The open end of an oil reservoir needs a crosspiece. It holds barrel and guide tube in place and stops the piston. Heights count from the common axis, z from the barrel's end toward the vessel's nose.

Two chassis rails, top edge at 14.05 mm, have their inner faces 69.24 to each side; M4 screws come through them at z 8, heights −0.5 and 9.5. The barrel, 125 inside and 130 outside, ends at z 0. The guide tube, 15 outside, reaches z 13, and an 8 mm tie rod runs on through it. The piston arrives with up to 600 N. Its hub, 22 across, stands 8 proud. At 48 to starboard, height 4.5, a position sensor with an M8 nose, 8 long, mounts from the far side; its rod carries a nut on the piston, 7 across flats and 5 high.

A small board stands on two M3 pillars on top, 24 to each side at z 8. Keep aft of z 24. Dry hull air, 30 a year.

A full end plate isn't needed, since the barrel's end is open to dry air. A bar between the rails touches the barrel at both sides and leaves the rest free. I mill it from 6061-T6: 138.5 long, 28 high and 16 thick, its top level with the rails. Two M4 threads in each end take the rail screws.

The guide tube sits in a 15.1 mm socket, 13 deep, with a 10 mm hole behind it for the tie rod. A recess of 23 by 8.5 mm swallows the piston's hub, so the piston's face meets the bar. That middle is the weak section. If all 600 N acted there, the moment would be 600 × 138.5 / 4 = 20.8 N m and the stress about 73 MPa, well under yield.

The sensor has an M8 hole, and a recess of 10 by 6 mm in front of it clears the rod's nut. Two M3 threads on top carry the board.

The part in FreeCAD (millimetres):

```python
"""Reservoir yoke. Holds barrel and guide tube in place, and stops the piston. x points to port, y up, z toward the nose."""

import FreeCAD as App
import Part
from FreeCAD import Vector

THREAD = {2: (0.4, 1.6), 3: (0.5, 2.5), 4: (0.7, 3.3), 5: (0.8, 4.2), 6: (1, 5), 8: (1.25, 6.8), 10: (1, 9), 12: (1, 11), 24: (1.5, 22.5)}
TIE_HOLE = 10
RAIL_Y, RAIL_T, RAIL_HIGH, RAIL_BOTTOM = 74, 9.525, 19.05, -5
RAIL_TOP, RAIL_Z, RAIL_INSIDE = RAIL_BOTTOM + RAIL_HIGH, RAIL_BOTTOM + RAIL_HIGH / 2, RAIL_Y - RAIL_T / 2
RAIL_PAIR = (RAIL_Z - 5, RAIL_Z + 5)  # heights of the screws that hold a rail
COMPASS_HOLES = [(-7, -24), (-7, 24)]
GUIDE_D = 15
GUIDE_SOCKET = 13
YOKE_T = 16
YOKE_HIGH = 28
YOKE_RECESS = (23, 8.5)
LEVEL_AT = (-48, RAIL_Z)
SENSOR_NUT_RECESS = (10, 6)
SIDES = (-1, 1)


def facing(way, points):
    """Places that point that way, out of the face that the points lie on."""
    return [(Vector(*p), Vector(*way)) for p in points]


def under(z, spots):
    return facing((0, 0, -1), [(x, y, z) for x, y in spots])


def bore(part, d, z0, z1, at=(0, 0)):
    return part.cut(Part.makeCylinder(d / 2, z1 - z0, Vector(*at, z0)))


def drill(part, places, d, depth):
    for point, way in places:
        part = part.cut(Part.makeCylinder(d / 2, depth, point, way * -1))
    return part


def tap(part, places, d, depth):
    """A blind thread, drilled three pitches deeper."""
    pitch, core = THREAD[d]
    part = drill(part, places, d, depth)
    return drill(part, places, core, depth + 3 * pitch)


yoke = Part.makeBox(2 * RAIL_INSIDE, YOKE_HIGH, YOKE_T, Vector(-RAIL_INSIDE, RAIL_TOP - YOKE_HIGH, 0))
yoke = bore(yoke, TIE_HOLE, 0, YOKE_T)
yoke = bore(yoke, GUIDE_D + 0.1, 0, GUIDE_SOCKET)
yoke = drill(yoke, under(0, [(0, 0)]), *YOKE_RECESS)  # takes the piston's hub
yoke = bore(yoke, 8, 0, YOKE_T, LEVEL_AT)
yoke = drill(yoke, under(0, [LEVEL_AT]), *SENSOR_NUT_RECESS)  # takes the sensor rod's nut
yoke = tap(yoke, facing((0, 1, 0), [(y, RAIL_TOP, YOKE_T / 2) for _, y in COMPASS_HOLES]), 3, 7.5)
for side in SIDES:
    yoke = tap(yoke, facing((side, 0, 0), [(side * RAIL_INSIDE, z, YOKE_T / 2) for z in RAIL_PAIR]), 4, 12)

result = yoke.removeSplitter()
Part.show(result)
```
